- One of two parallel members that carry the back and head pads of a weight bench and swing on its axle.
- Datum: y = 0 under the axle, y toward the head. The pads lie on the member's top face.
- A pivot hub, 25 mm across and 22.8 mm long, is welded across the top face at y = 0.
- Pad bolts pass vertically at y = 85, 478 and 690, each in a 12 mm steel spacer.
- The prop's hinge bolt passes sideways at y = 346, through the middle of the depth, in a 16 mm steel spacer.
- The head pad ends at y = 843. Over this member its rounded edge is at about y = 826, and nothing may show beyond it.
- Load: 400 N down at y = 843, held at the hub and the hinge bolt.
- Indoors, with sweat.
- 20,000 a year.

This is a beam held at 0 and 346 mm and loaded far beyond, so depth counts more than width. I use stock 20 x 40 x 1.5 mm steel tube on edge. It is narrower than the hub is long, so the weld across the top stays off the hub's ends.

The tube is 788 mm long, from y = -13 to 775. The 13 mm tail just covers the hub's 12.5 mm radius. The head end stays about 50 mm inside the pad's edge.

The weakest loaded section is at the 478 mm bolt, where 12.2 mm holes cut the top and bottom walls: 400 x 365 / 955 mm³ = 153 MPa, against 235 MPa yield. The hinge hole is 16.3 mm and goes through the side walls at mid-depth, where bending stress is lowest.

All holes are sized for spacers that are welded in, so that tightening a bolt can't crush the thin walls. The tube is sawn square and drilled in a jig, then powder coated after welding.

The part in OpenSCAD (millimetres):

```openscad
// Back rail.

$fn = 96;

RAIL = [20, 40, 1.5, 3];  // width, height, wall, corner radius
PAD_SPACER_HOLE = 12.2;
SPACER_HOLE = 16.3;
RAIL_TAIL = 13;
BACK_RAIL_L = 775;
BACK_BOLTS = [85, 478];
HEAD_BOLTS = [690];
PROP_AT = 346;

eps = 0.01;

// Solid bar along y, with its long edges rounded.
module rounded_bar(w, h, r, start, end) {
    translate([0, end, 0])
        rotate([90, 0, 0])
            linear_extrude(end - start)
                offset(r)
                    square([w - 2 * r, h - 2 * r], center = true);
}

module box_section(w, h, wall, r, start, end) {
    difference() {
        rounded_bar(w, h, r, start, end);
        rounded_bar(w - 2 * wall, h - 2 * wall, r - wall, start - eps, end + eps);
    }
}

// Cutters for holes along x, at places [y, z].
module cross_holes(d, places) {
    for (p = places)
        translate([0, p[0], p[1]])
            rotate([0, 90, 0])
                cylinder(d = d, h = 200, center = true);
}

length = BACK_RAIL_L;
pivot_at = PROP_AT;
pad_bolts = concat(BACK_BOLTS, HEAD_BOLTS);

module pad_holes() {
    for (y = pad_bolts)
        translate([0, y, 0])
            cylinder(d = PAD_SPACER_HOLE, h = 2 * RAIL[1], center = true);
}

difference() {
    box_section(RAIL[0], RAIL[1], RAIL[2], RAIL[3], -RAIL_TAIL, length);
    cross_holes(SPACER_HOLE, [[pivot_at, 0]]);
    pad_holes();
}
```
